Please design the peaked cap of a tin toy robot. It covers a 30 x 18 mm assembly opening in the crown and gives the face its brow.

Datum: the middle of the flat crown.
- The head is 43 mm wide with upright sides. It is 43 mm front to back at the crown, and front and rear lean out 4 degrees going down. Its edges are rounded 5 mm.
- A seam band 5 mm wide runs over the crown and down both sides, 0.65 mm proud.
- The ears start 13.3 mm below the crown, the eyes 13.7 mm.
- An ornament's wire stems rise on both sides, their inner faces 24.4 mm from the middle.

The head's sheet is 0.35 mm, and its sides may be pierced above the ears. A child may lift the whole toy by the cap: 3.4 N. No fastener may show, and nothing may come off. We need 100,000 a year.

The cap has to hide the opening, clear the wire stems and hold 3.4 N without a visible fastener. I draw it from 0.35 mm mild steel sheet, which suits the volume and matches the head.

It is 48 x 47 mm at the rim, so 0.9 mm stays free to each wire stem. At 10.5 mm high, with its top resting on the seam band, the rim ends 9.5 mm below the crown and well above the ears.

The peak is part of the same sheet: the draw leaves a shelf in front, which is trimmed to a half ellipse standing out 8 mm. Left as trimmed, its edge and the rest of the cap's rim would be bare 0.35 mm sheet where a child takes hold, and could cut. So the whole edge, peak and rim, is freed of burrs and coined round, to a radius of about 0.15 mm on both faces.

Epoxy paste holds the cap: two strips of 25 x 6 mm on the crown, one on each side of the opening, thick enough to fill the 0.65 mm gap under the cap. Tabs folded through the head's sides would hold too, but not stay hidden: each fold would show 0.7 mm below the rim, and under it an open window, 18.3 mm wide and 2.8 mm high. The head's designer is asked to leave out both windows.

The strips also stop the cap from rocking on the band, which is only 5 mm wide; until they set, a jig holds it level and in the middle. 3.4 N on the 240 mm² that the seam band leaves them is only about 0.01 MPa. Lifting by the peak's tip, 32 mm from the middle, adds 3.4 x 32 x 12.5 / 15,500 = 0.09 MPa at the strips' ends. Epoxy holds many times that, even on paint.

The model, in build123d, shows the cap as trimmed, with the coining as a note:

```python
"""Cap. The origin is the middle of its rim, 9.5 mm below the head's crown; z points up, and the peak toward -x.

The whole trimmed edge, peak and rim, is then freed of burrs and coined round, to a radius of 0.15 on both faces.
Epoxy holds the cap on the crown.
"""

import math
from build123d import *

TIN = 0.35
CAP_D, CAP_W, CAP_H, CAP_CORNER, CAP_EDGE, CAP_TAPER = 48, 47, 10.5, 6, 3, 9
PEAK_W, PEAK_OUT, PEAK_BEND = 36, 8, 0.8


def polar(radius, angle):
    return Vector(radius * math.cos(math.radians(angle)), radius * math.sin(math.radians(angle)))


def trail(steps, heading=0, side=0):
    """The edges of a run of straights and (angle, radius) bends from the origin, or of a line beside it."""
    at, edges = Vector(), []
    for step in steps:
        start = at + polar(side, heading + 90)
        if isinstance(step, tuple):
            angle, radius = step[0], math.copysign(step[1], step[0])
            centre = at + polar(radius, heading + 90)
            edges.append(Edge.make_three_point_arc(start, *(centre + polar(radius - side, heading - 90 + angle * f) for f in (0.5, 1))))
            heading += angle
            at = centre + polar(radius, heading - 90)
        else:
            edges.append(Edge.make_line(start, start + polar(step, heading)))
            at += polar(step, heading)
    return edges


def strip(steps, thick, heading=0):
    """The section of a bent strip whose middle line follows the steps."""
    left, right = (trail(steps, heading, way * thick / 2) for way in (1, -1))
    ends = [Edge.make_line(left[0] @ 0, right[0] @ 0), Edge.make_line(left[-1] @ 1, right[-1] @ 1)]
    face = Face(Wire([*left, *right, *ends]))
    return face if face.normal_at().Z > 0 else -face


def cap_form(inset, skirt=0):
    """The cap's draw, running on by skirt below its rim."""
    slope = math.tan(math.radians(CAP_TAPER))
    grow = skirt * slope - inset * math.hypot(1, slope)
    with BuildPart() as form:
        with BuildSketch(Plane.XY.offset(-skirt)):
            RectangleRounded(CAP_D + 2 * grow, CAP_W + 2 * grow, CAP_CORNER + grow)
        extrude(amount=CAP_H + skirt - inset, taper=CAP_TAPER)
        fillet(form.faces().sort_by(Axis.Z)[-1].edges(), CAP_EDGE - inset)
    return form.part


def peak_section(length):
    """The front wall turning out into the peak, in the plane XZ."""
    return Pos(TIN / 2 - CAP_D / 2, 0.2) * strip([0.2, (CAP_TAPER - 90, PEAK_BEND), length], TIN, heading=-90 - CAP_TAPER)


with BuildPart() as peak:
    with BuildSketch(Plane.XZ):
        add(peak_section(PEAK_OUT))
    extrude(amount=PEAK_W / 2, both=True)
    with BuildSketch():
        with Locations((1 - CAP_D / 2, 0)):
            Ellipse(PEAK_OUT + 1, PEAK_W / 2 - 0.2)
    extrude(amount=CAP_H, both=True, mode=Mode.INTERSECT)
with BuildPart() as cap:
    add(cap_form(0))
    add(cap_form(TIN, 1), mode=Mode.SUBTRACT)
    add(peak.part)

result = cap.part
```
